The inner half of a toy robot's right thigh closes over a leg mechanism and bears on the hip. Sizes are from the hip axis, depths from the seam. A 6 mm axle passes at the origin, and a hip beam's face stands 17.55 deep. The knee is 65 mm below: a shin sleeve of up to 8.2 mm passes through, and the shin's wall stands 17.7 deep. A fixed 5 mm axle, 9 below and 12 ahead, carries a 3 mm link on the seam plane; this axle must stop the thigh's swing at 8° each way. Four 0.8 mm wires pass with their plug 5 below and 7 ahead, and leave beside the link at the knee, where a tongue of the shin, 22 ahead, reaches 10.5 deep. A rocker's round tip, 4.6 mm across and 3 mm thick, enters 15.5 below and stays level. A 6 mm spring stands 41 below and 3.2 ahead, and pushes with up to 12 N. The outer half's 4.8 mm posts sit 17 below and 8.6 behind, and 40 below and 22.4 ahead. Both halves share 17.9 N m when a foot is pulled sideways with 100 N at its sole, 179 below. Yearly need: 100,000.

The part is mostly openings at exact places, which a moulding gives for nothing. It is a half shell in ABS with 1.8 mm walls.

At hip and knee the shell ends in round barrels, 17.4 mm deep. That leaves 0.15 mm to the beam's face and 0.3 mm to the shin, so the leg turns freely with little play. The bores are 6.3 and 8.45 mm; a boss makes the hip's 5.9 mm long, which spreads a sideways pull along the axle. The outer half's bearing is 20 mm away, so 17.9 N m presses with 900 N on 6 x 5.9 mm: 25 MPa on average, where ABS yields at about 40.

The fixed axle stands in a window 9.4 mm wide at its mouth, which draft narrows to 9.2 mm at the wall. The thigh moves past it by 15 x sin 8° = 2.1 mm each way, so the window's sides end the swing. Above the axle the window leaves 6 x 9 mm for the wires and their plug. A gap at the knee, 12 mm deep, lets the link, the wires and the shin's tongue pass.

A slot, 5.2 mm wide and high, takes the rocker's tip. At 8° the tilted tip needs 2 x (2.3 x cos 8° + 1.5 x sin 8°) = 4.97 mm, and draft leaves 5.11 mm at the wall. A slot 5 mm wide would keep only 4.91 mm there and pinch the tip from 6.5° on, before the axle can stop the swing. Two ribs stop 0.3 mm from the link and keep it from buckling, and a ribbed pocket holds half of the spring. Screw wells with 7 mm webs receive the posts. A hollow pod stands out to 28 mm on the inner face.

The model, in build123d:

```python
"""Thigh inner right. X is the height above the floor, with the hip's axis at 179, and Y runs rearward from it.
The seam is at Z = 0; depths are built toward +Z, and the last line mirrors them to -Z."""

import functools
import math
from bisect import bisect
from itertools import accumulate
from build123d import *

WALL = 1.8
RIB = 1.1  # at its tip
DRAFT = 1.5
RIB_DRAFT = 0.6
SHUT_DRAFT = 3  # on the sides of deep gaps, along which the cavity shuts on the core
SKIRT = 3  # how far a form runs on past the parting before it is trimmed
POST_D, PILOT_D, SHANK_HOLE_D, WELL_D, WELL_FLOOR, SPIGOT = 4.8, 2.05, 2.9, 5.4, 1.8, 1.2
HIP_Z, KNEE_Z = 179, 114
HIP, KNEE = (HIP_Z, 0), (KNEE_Z, 0)
LINK_DROP, LINK_AHEAD = 9, 12  # the parallel link's pivots from hip and knee
LINK_T = 3
LINK_EYE_R = 4.8
LINK_AXLE_D = 5
HIP_AXLE_D, HIP_CLIP = 6, (5, 11, 0.7)  # hardened, it bears 100 N sideways at a sole; groove, outside and thickness of DIN 6799 5
STRIDE = 8
THIGH = [(116.5, -28.5, 4, 4.5), (126, -29.5, 10, 4.5), (145, -28.5, 14, 4.5), (162, -25.5, 14, 4), (176, -21, 11.5, 3.6), (184, -15, 8, 3.2), (188.5, -8, 3.5, 3)]
THIGH_IN, THIGH_OUT, THIGH_FLARE = 17.2, 10.4, 4.8  # heights of the halves at the hip; degrees by which the outer face flares
HIP_BARREL_D, KNEE_TONGUE_D, CLIP_SEAT, CLIP_SLIDE = 21.6, 19, 7.6, 7.4
THIGH_SCREWS = [(162, 8.6), (139, -22.4)]
THIGH_POD = [(128, -12, 1), (136, -17, 1), (156.5, -17, 1), (156.5, 7, 1), (134, 7, 1), (128, 0, 1)]
THIGH_POD_H = 28
THIGH_POD_PADS = [[(145.6, -17.4), (154.6, -17.4), (154.6, -15.4), (145.6, -15.4)], [(131, -14.4), (135.8, -17.4), (142.6, -17.4), (142.6, -15.4), (132, -12.8)]]
THIGH_TERRACES = [(126, 158, 0.5, 9), (128, 160, 1, 4.4)]  # on its back: ends, height, half width
HIP_PLATE_PEGS = [(-22, -4), (-36, -16.5)]
ROCKER_Z = 163.5
ROCKER_TIP_D = 4.6
LEG_SPRING = dict(wire=0.7, outer=6, active_coils=5, free_length=16.2, fitted_length=14)
LEG_SPRING_AT = (138, -3.2)  # its seat in the thigh
SUB = Mode.SUBTRACT


def tan(angle):
    return math.tan(math.radians(angle))


def polar(radius, angle, centre=(0, 0)):
    return centre[0] + radius * math.cos(math.radians(angle)), centre[1] + radius * math.sin(math.radians(angle))


def rect(x0, x1, y0, y1, r=0):
    return [(x0, y0, r), (x1, y0, r), (x1, y1, r), (x0, y1, r)]


def bar(a, b, width, r=0):
    """Corners of a strip from a to b."""
    side = math.degrees(math.atan2(b[1] - a[1], b[0] - a[0])) + 90
    return [(*polar(way * width / 2, side, end), r) for end, way in ((a, -1), (b, -1), (b, 1), (a, 1))]


def outline(corners, z, inset=0.0, smooth=False):
    """A closed wire at height z, moved in by inset: corners (x, y, radius), or a spline's control points."""
    points = [Vector(c[0], c[1], z) for c in corners]
    count = len(points)
    turn = math.copysign(1, sum(points[k - 1].cross(p).Z for k, p in enumerate(points)))
    ways = [(p - points[k - 1]).normalized() for k, p in enumerate(points)]
    pairs = [(ways[k], ways[(k + 1) % count]) for k in range(count)]
    points = [p + Vector(0, 0, turn).cross(a + b) * (inset / (1 + a.dot(b))) for p, (a, b) in zip(points, pairs)]
    if smooth:
        ring, half = points * 2, count // 2
        knots = [0] * 3 + list(range(half + 1)) + [half] * 3
        clamped = lambda a, b, c: [(a + b * 4 + c) / 6, (b * 2 + c) / 3]
        return Wire([Edge.make_bspline([*clamped(ring[k - 1], ring[k], ring[k + 1]), *ring[k + 1:k + half], *clamped(ring[k + half + 1], ring[k + half], ring[k + half - 1])[::-1]], knots, 3) for k in (0, half)])
    ends, edges = [], []
    for k, (corner, p, (a, b)) in enumerate(zip(corners, points, pairs)):
        if len(corner) < 3 or not corner[2]:
            ends.append((p, p))
            continue
        radius = max(corner[2] - inset * math.copysign(1, turn * a.cross(b).Z), 0.2)
        room = 0.49 * min((p - points[k - 1]).length, (points[(k + 1) % count] - p).length)
        back = min(radius * tan(a.get_angle(b) / 2), room)
        ends.append((p - a * back, p + b * back))
    for k, (start, end) in enumerate(ends):
        edges.append(Edge.make_line(ends[k - 1][1], start))
        if start is not end:
            edges.append(Edge.make_tangent_arc(start, ways[k], end))
    return Wire(edges)


def layers(corners, levels, smooth=False, ruled=True):
    """A loft through one outline at levels (z, inset)."""
    return Solid.make_loft([outline(corners, z, inset, smooth) for z, inset in levels], ruled)


def block(corners, top, base=0.0, inset=0.0, bevel=0.0, draft=DRAFT, skirt=SKIRT, smooth=False):
    """A drafted block that has its outline at base, narrows toward top, and runs on by skirt below base."""
    way = math.copysign(1, top - base)
    high, bevel = abs(top - base) - inset, max(bevel - 0.6 * inset, 0.2) * bool(bevel)
    levels = [(-skirt, 0), (high - bevel, 0), (high, bevel)] if bevel else [(-skirt, 0), (high, 0)]
    return layers(corners, [(base + way * h, inset + h * tan(draft) + more) for h, more in levels], smooth)


def rib(corners, tip, root, draft=RIB_DRAFT):
    """A rib that has its outline at the tip and thickens toward its root."""
    return layers(corners, [(tip, 0), (root, -abs(root - tip) * tan(draft))])


def notch(corners, depth, base=0.0, draft=1):
    """A gap in a wall or rib, open toward the parting."""
    return block(corners, depth, base, draft=draft, skirt=SKIRT + 1)


def turned(profile, at=(0, 0, 0), axis=(0, 0, 1), seam=None):
    """A solid of revolution from corners (radius, height, corner radius)."""
    place = Plane(at, x_dir=seam, z_dir=axis) if seam else Plane(at, z_dir=axis)
    return place * Solid.revolve(Plane.XZ * Face(outline(profile, 0)), 360, Axis.Z)


def pin(at, d, tip, root, draft=RIB_DRAFT, lead=0.0):
    """A round post or core pin along Z that is d across at its tip, with a lead-in chamfer there."""
    way = math.copysign(lead, root - tip)
    nose = [(d / 2 - lead, tip), (d / 2, tip + way)] if lead else [(d / 2, tip)]
    return turned([(0, tip), *nose, (d / 2 + abs(root - tip) * tan(draft), root), (0, root)], (at[0], at[1], 0), seam=(0.8, 0.6, 0))


def bore(at, d, mouth, floor, draft=RIB_DRAFT, lead=0.3):
    """A cored hole along Z that is d across at its mouth, with a lead-in chamfer there."""
    way = math.copysign(1, floor - mouth)
    profile = [(0, mouth - way * 0.05), (d / 2 + lead + 0.05, mouth - way * 0.05), (d / 2, mouth + way * lead), (d / 2 - abs(floor - mouth) * tan(draft), floor), (0, floor)]
    return turned(profile, (at[0], at[1], 0), seam=(0.8, 0.6, 0))


def slab(x0, x1, y0, y1, z0, z1):
    return Solid.make_box(x1 - x0, y1 - y0, z1 - z0, Plane((x0, y0, z0)))


def below(z=0.0):
    return slab(-400, 400, -400, 400, z - 100, z)


def through(rows):
    """The values of rows at any x, on curves that pass through them and never overshoot."""
    xs = [r[0] for r in rows]
    rates = [[(v - u) / (b[0] - a[0]) for u, v in zip(a, b)] for a, b in zip(rows, rows[1:])]
    slopes = [rates[0], *([2 * p * q / (p + q) if p * q > 0 else 0 for p, q in zip(a, b)] for a, b in zip(rates, rates[1:])), rates[-1]]

    def at(x):
        x = min(max(x, xs[0]), xs[-1])
        k = min(bisect(xs, x), len(xs) - 1) - 1
        h = xs[k + 1] - xs[k]
        t = (x - xs[k]) / h
        return [(1 + 2 * t) * (1 - t) ** 2 * a + t * (1 - t) ** 2 * h * p + t * t * (3 - 2 * t) * b + t * t * (t - 1) * h * q for a, b, p, q in zip(rows[k], rows[k + 1], slopes[k], slopes[k + 1])]
    return at


def quarter(n):
    """Control points of a quarter section from its side to its crown. n: 2 an ellipse, 3 full, 6 nearly square."""
    raw = [[v ** (2 / n) for v in polar(1, angle)] for angle in (11, 34, 56, 79)]
    return [(a / raw[0][0], b / raw[-1][1]) for a, b in raw]


def hull(rows, inset=0.0, floor=-SKIRT, count=10, whole=False):
    """Half of a flowing body along X, drafted down to floor (or both halves, if whole), and moved in by inset.
    Rows: (x, y0, y1, top, n at y0, n at y1, height of the widest line)."""
    at = through([(*r[:5], r[5] if len(r) > 5 else r[4], r[6] if len(r) > 6 else 0) for r in rows])
    first, last, pick = rows[0][0] + inset, rows[-1][0] - inset, min if inset > 0 else max

    def moved(x):
        ring = [(at(x + inset * math.sin(k * math.pi / 24)), inset * math.cos(k * math.pi / 24)) for k in range(-12, 13)]
        return x, -pick(-r[1] - d for r, d in ring), pick(r[2] - d for r, d in ring), pick(r[3] - d for r, d in ring), *at(x)[4:]
    fine = [moved(first + (last - first) * k / 120) for k in range(121)]
    run = [0, *accumulate(math.hypot(b[0] - a[0], max(abs(v - u) for u, v in zip(a[1:4], b[1:4]))) for a, b in zip(fine, fine[1:]))]
    spread, sections = through([(s, r[0]) for s, r in zip(run, fine)]), []
    for k in range(count):
        x, y0, y1, top, n0, n1, base = moved(spread(run[-1] * k / (count - 1))[1])
        middle, half, high = (y0 + y1) / 2, (y1 - y0) / 2, top - base
        lean = min(tan(DRAFT), 0.3 * half / high)
        side = lambda n: [(1, 0 if whole else floor - base), (1, 0.08 * high if whole else (floor - base) / 4), *((a, b * high) for a, b in quarter(n))]
        points = [(-a, h) for a, h in side(n0)] + side(n1)[::-1]
        tilt = 0 if whole else tan(DRAFT) * math.cos(math.pi * k / (count - 1)) ** 3
        points = [Vector(x + tilt * h, middle + a * (half - lean * h), base + h) for a, h in points]
        crown = Edge.make_bspline(points, [0] * 3 + list(range(10)) + [9] * 3, 3)
        sections.append(Wire([crown, crown.mirror(Plane.XY) if whole else Edge.make_line(points[-1], points[0])]))
    return Solid.make_loft(sections)


def joined(solids):
    solids = list(solids)
    return solids[0].fuse(*solids[1:]) if len(solids) > 1 else solids[0]


def patch(form, corners, floor=0.5):
    """The part of a form that lies within an outline: a raised panel when the form is grown."""
    return form & layers(corners, [(floor, 0), (floor + 60, 60 * tan(RIB_DRAFT))])


def tie(at, way, width, tip, root, length=10):
    """A web that joins a post to the wall beside it."""
    return rib(bar(at, polar(length, way, at), width), tip, root)


def screw_post(at, root, seam=0.0):
    """The post that takes a shell screw; its tip enters the socket of the other half."""
    return pin(at, POST_D, seam - SPIGOT, root, lead=0.3)


def screw_pilot(at, floor, seam=0.0):
    return bore(at, PILOT_D, seam - SPIGOT, floor, 0.5)


def well_tube(at, root, seam=0.0):
    return pin(at, WELL_D + 2.4, seam, root)


def screw_well(at, top, seam=0.0):
    """Socket, shank hole and head well of a shell screw."""
    seat, socket = seam + SPIGOT + WELL_FLOOR, POST_D / 2 + 0.1
    return turned([(0, seam - 0.05), (socket + 0.35, seam - 0.05), (socket, seam + 0.3), (socket, seam + SPIGOT), (SHANK_HOLE_D / 2, seam + SPIGOT), (SHANK_HOLE_D / 2, seat),
                   (WELL_D / 2, seat), (WELL_D / 2 + (top - seat) * tan(RIB_DRAFT), top), (0, top)], (at[0], at[1], 0), seam=(0.8, 0.6, 0))


def room(hollows, fittings=(), seam=None):
    """What a half shell lacks: its hollows and all beyond the parting, less the ribs and posts that stand in them."""
    empty = joined([seam or below(), *hollows])
    return empty.cut(*fittings) if fittings else empty


def round_block(at, d, top, inset=0.0, edge=1.0, floor=-SKIRT):
    """A drafted barrel with a rounded edge."""
    r, top = d / 2 - inset, top - inset
    return turned([(0, floor), (r - floor * tan(DRAFT), floor), (r - top * tan(DRAFT), top, max(edge - inset, 0.3)), (0, top)], (*at, 0), seam=(0.6, 0.8, 0))


def window(corners, top, base=0.0):
    """An opening through a wall that faces the pull."""
    return block(corners, top, base, draft=RIB_DRAFT, skirt=0)


def spring_seat(at, spring, root):
    """Half of the pocket in which a spring stands on the parting, pushing toward +X."""
    (x, y), r, web = at, spring["outer"] / 2 + 0.2, RIB + 0.2
    return [rib([(x - web, y - r - web), (x + 3, y - r - web), (x + 3, y - r), (x, y - r), (x, y + r), (x + 3, y + r), (x + 3, y + r + web), (x - web, y + r + web)], 0, root, 0.5),
            rib(rect(x - 0.5, x + 2.8, y - web / 2, y + web / 2), r, root, 0.5)]


def thigh_face():
    """The flat outer face of the thigh, from the hip."""
    return Pos(*HIP, THIGH_OUT) * Rot(0, THIGH_FLARE, 0)


def thigh_form(outer, inset):
    if not outer:
        return [hull([(x, y0, y1, THIGH_IN, n) for x, y0, y1, n in THIGH], inset), block(THIGH_POD, THIGH_POD_H, inset=inset, bevel=2, skirt=4),
                *(round_block(at, d, THIGH_IN + 0.2, inset, floor=-5) for at, d in ((HIP, HIP_BARREL_D), (KNEE, KNEE_TONGUE_D)))]
    flesh = hull([(x, y0, y1, THIGH_OUT + 1.3 + (HIP_Z - x) * tan(THIGH_FLARE), n) for x, y0, y1, n in THIGH], inset)
    barrels = [round_block(at, d, 22, inset, floor=-5) for at, d in ((HIP, HIP_BARREL_D), (KNEE, KNEE_TONGUE_D))]
    return [solid & (thigh_face() * below(-inset)) for solid in (flesh, *barrels)]


def thigh_gaps(outer):
    gaps = [notch(rect(103, 121.8, -25.8, -4.6), 12, draft=SHUT_DRAFT)]  # way of the link, the cable and the shin's tongue
    if not outer:
        way = math.degrees(math.atan2(-LINK_AHEAD, -LINK_DROP))
        swing = LINK_AXLE_D + 2 * math.hypot(LINK_AHEAD, LINK_DROP) * math.sin(math.radians(STRIDE)) + 0.22
        gaps += [window(bar(polar(6.4, way, HIP), polar(19.1, way, HIP), swing, 1.5), 20, 8),  # the link's axle ends the stride in it; the cable and its plug pass above
                 window(rect(ROCKER_Z - 2.6, ROCKER_Z + 2.6, -ROCKER_TIP_D / 2 - 0.3, ROCKER_TIP_D / 2 + 0.3, 0.5), 20, 12)]  # the rocker's tip stays level in it while the thigh tilts
    return gaps


def clip_well(grown=0.0):
    """The hip's clip is pushed on from below."""
    r = HIP_CLIP[1] / 2 + 0.5 + grown
    return rect(HIP_Z - r - CLIP_SLIDE, HIP_Z + r, -r, r, r - 0.2)


def eye_cradle(root):
    """Until the leg is on its axles, the spring lays the link's eye in this corner, in line with the window's end."""
    x, y = polar(math.hypot(LINK_AHEAD, LINK_DROP), math.degrees(math.atan2(-LINK_AHEAD, -LINK_DROP)) + STRIDE, HIP)
    reach = LINK_EYE_R + 0.25
    return [rib(rect(x + reach, x + reach + RIB, -26, y + 3), 0.1, root), rib(rect(x - RIB / 2, x + RIB / 2, -26, y - reach), 0.1, root)]


def thigh_half(outer):
    root = 17 if outer else 28
    pads = [block([(119, -31.6, 0.5), (140, -31.4, 0.5), (140, -24), (119, -24)], 7.5, bevel=0.8, skirt=2), block([(125, -29.6, 0.5), (133, -29.6, 0.5), (133, -24), (125, -24)], 12.4, bevel=0.6, skirt=1),
            block([(121.5, -32.4, 0.4), (137.5, -32.3, 0.4), (137.5, -29), (121.5, -29)], 3.2, skirt=2.5)]  # knee pad
    pads += [patch(thigh_form(outer, -high)[0], rect(x0, x1, 5, 18), -1 - high) & below(half) for x0, x1, high, half in THIGH_TERRACES]
    fittings = [*spring_seat(LEG_SPRING_AT, LEG_SPRING, root),
                *(rib(rect(x, x + 6, y - RIB / 2, y + RIB / 2), LINK_T / 2 + 0.3, root) for x, y in ((157, -LINK_AHEAD), (128, -14.6))),  # keep the link in its plane, and from buckling
                *(screw_post(at, root) if outer else well_tube(at, root) for at in THIGH_SCREWS),
                *(tie(at, way, 4.2 if outer else 7, 0.1, root) for at, way in zip(THIGH_SCREWS, (90, -90)))]
    if outer:
        fittings += [layers(clip_well(), [(CLIP_SEAT - WALL, -1.5), (root, -1.6)]), pin(HIP, HIP_AXLE_D + 3.4, 3, root), pin(KNEE, 8, 11, root), *eye_cradle(root)]
        holes = [bore(HIP, HIP_AXLE_D + 0.3, 3, CLIP_SEAT + 1, 0.5), rib(clip_well(), CLIP_SEAT, root), bore(KNEE, POST_D + 0.6, root - 0.9, 8, 0.5),
                 *(screw_pilot(at, 7.5) for at in THIGH_SCREWS), *(pin((HIP_Z + u, v), 3.3, 8, root, 0) for u, v in HIP_PLATE_PEGS)]
    else:
        pads += [block(corners, THIGH_POD_H - 2.6, 14, bevel=0.3, skirt=0) for corners in THIGH_POD_PADS]
        fittings += [pin(HIP, HIP_AXLE_D + 3.6, 11.5, root)]
        holes = [bore(HIP, HIP_AXLE_D + 0.3, THIGH_IN + 0.2, 10, 0.5), bore(KNEE, WELL_D + 3.05, THIGH_IN + 0.2, 10, 0.5), *(screw_well(at, 30) for at in THIGH_SCREWS),
                 rib(rect(143.4, 144.6, -20, 10), THIGH_POD_H - 0.6, 30, 10)]  # joint line of the pod
    with BuildPart() as thigh:
        add([*thigh_form(outer, 0), *pads])
        add(room([*thigh_form(outer, WALL), *thigh_gaps(outer)], fittings), mode=SUB)
        add(holes, mode=SUB)
    return thigh.part


@functools.cache
def make_thigh_inner_left():
    return thigh_half(False)


shape = make_thigh_inner_left()

result = shape.mirror(Plane.XY)
```
